A barbecue's gas pipe feeds four valves through rubber seals. Its hose end sticks out through the left side of the firebox, where people trip over the hose. This part must lead that tug into the firebox instead of the seals.

Positions are from the pipe's axis, forward and up:
- The pipe is steel, 16 mm outside. This part is joined to it for good.
- The firebox side is flat, 1 mm sheet. Its front edge is 22.8 mm forward of the axis, and an 18 mm high opening for the pipe runs out to that edge.
- Two M4 screws go into the firebox 9.8 mm forward, 22 mm above and 22 mm below the axis.
- Load: 50 N in any direction at the hose tail's tip, 41 mm outside the firebox.
- Outdoors; 20,000 a year.

A tug up or down bends this part: 50 N at 41 mm makes 2050 Nmm, which the part has to carry from the pipe to the two screws.

A flat plate on the outside of the firebox does that. I make it 36 x 62 mm and 2 mm thick. Above and below the pipe its section modulus is 36 x 2² / 6 = 24 mm³, and each half takes 1025 Nmm, so the stress is about 43 MPa. A tug forward is worse: the plate's front edge presses on the firebox 12 mm forward of the screws, and the whole 2050 Nmm crosses the upright line through both screw holes. The section modulus there is (62 - 2 x 4.5) x 2² / 6 = 35 mm³, so the stress is about 58 MPa. Mild steel DC01 is ample.

The pipe passes through a 16.2 mm hole and is welded to the plate all round. Two 4.5 mm holes take the screws. The plate ends 1 mm behind the firebox's front edge and covers most of the opening around the pipe.

It needs no bend, so it is only pierced and blanked from coil. The corners have a 5 mm radius, since they lie where hands reach. Powder coating follows the welding.

CAD program (FreeCAD, mm):

```python
"""Manifold bracket. Leads the hose's pull into the firebox's side, past the valves' seals. Origin: the manifold's axis."""

import FreeCAD as App
import Part
from FreeCAD import Vector

SHEET = 0.8
M4_HOLE = 4.5
BURNER_Z = -116
FASCIA_Y = 230
FASCIA_SCREW_Y, FASCIA_SCREW_ZS = FASCIA_Y - 13, (-60, -116, -160)  # on the left, the lower two also hold the manifold's bracket
VALVE_Y = FASCIA_Y - SHEET
INLET_AT = 22
MANIFOLD_D = 16
MANIFOLD_DROP = 22
MANIFOLD_Y = VALVE_Y - INLET_AT
MANIFOLD_Z = BURNER_Z - MANIFOLD_DROP
STEADY_W, STEADY_H, STEADY_T = 36, 62, 2  # the manifold's bracket

bracket = Part.makeBox(
    STEADY_W, STEADY_H, STEADY_T, Vector(FASCIA_Y - 1 - STEADY_W - MANIFOLD_Y, -STEADY_H / 2, 0)
)
bracket = bracket.makeFillet(5, [e for e in bracket.Edges if e.BoundBox.ZLength > STEADY_T / 2])

holes = [Part.makeCylinder((MANIFOLD_D + 0.2) / 2, STEADY_T + 2, Vector(0, 0, -1))]
for z in FASCIA_SCREW_ZS[1:]:
    holes.append(
        Part.makeCylinder(M4_HOLE / 2, STEADY_T + 2, Vector(FASCIA_SCREW_Y - MANIFOLD_Y, z - MANIFOLD_Z, -1))
    )
bracket = bracket.cut(holes)

result = bracket
Part.show(result)
```
